- Job: the stub on a fume table over which the extraction hose is pushed and clamped.
- The hose is 210 mm inside.
- The stub stands square on a steel ring 6.35 mm thick, with a 204 mm hole, and is joined to it for good.
- Hose and clamp need at least 50 mm of straight length.
- It should project no more than 80 mm from the table wall, ring included, because people walk past.
- Load: 500 N sideways at its end.
- Dusty air, with an occasional spark.
- Sixty a year.

With both diameters settled by hose and ring, the stub is a plain S235 tube, 210 mm outside with a 3 mm wall. Tube isn't stocked in that size: the standard series goes from 193.7 to 219.1 mm. So the stub is rolled from a strip of 3 mm sheet, 650 mm long, and butt-welded; the seam is ground flush outside, where the hose seals. Plain bending rolls need no tooling at this volume, and 3 mm steel welds readily to the ring.

I cut it 63.7 mm long. That gives the hose its 50 mm with some to spare for the weld at the root, and with the ring the stub projects 70 mm, inside the 80 mm limit. A bead to retain the hose would need another operation; the clamp is enough for a suction hose.

Sideways load is small: 500 N at 63.7 mm makes 32 N m, and the tube's modulus is about 100,000 mm³, so the stress is below 1 MPa. The cut ends are tumbled so they don't cut the hose, and the tube is painted black.

The model, in OpenSCAD:

```openscad
// Spigot.

$fn = 360;

SPIGOT_D = 210;
SPIGOT_WALL = 3;
SPIGOT_L = 70;
SPIGOT_T = 6.35;

module tube() {
    linear_extrude(SPIGOT_L - SPIGOT_T)
        difference() {
            circle(d = SPIGOT_D);
            circle(r = SPIGOT_D / 2 - SPIGOT_WALL);
        }
}

tube();
```
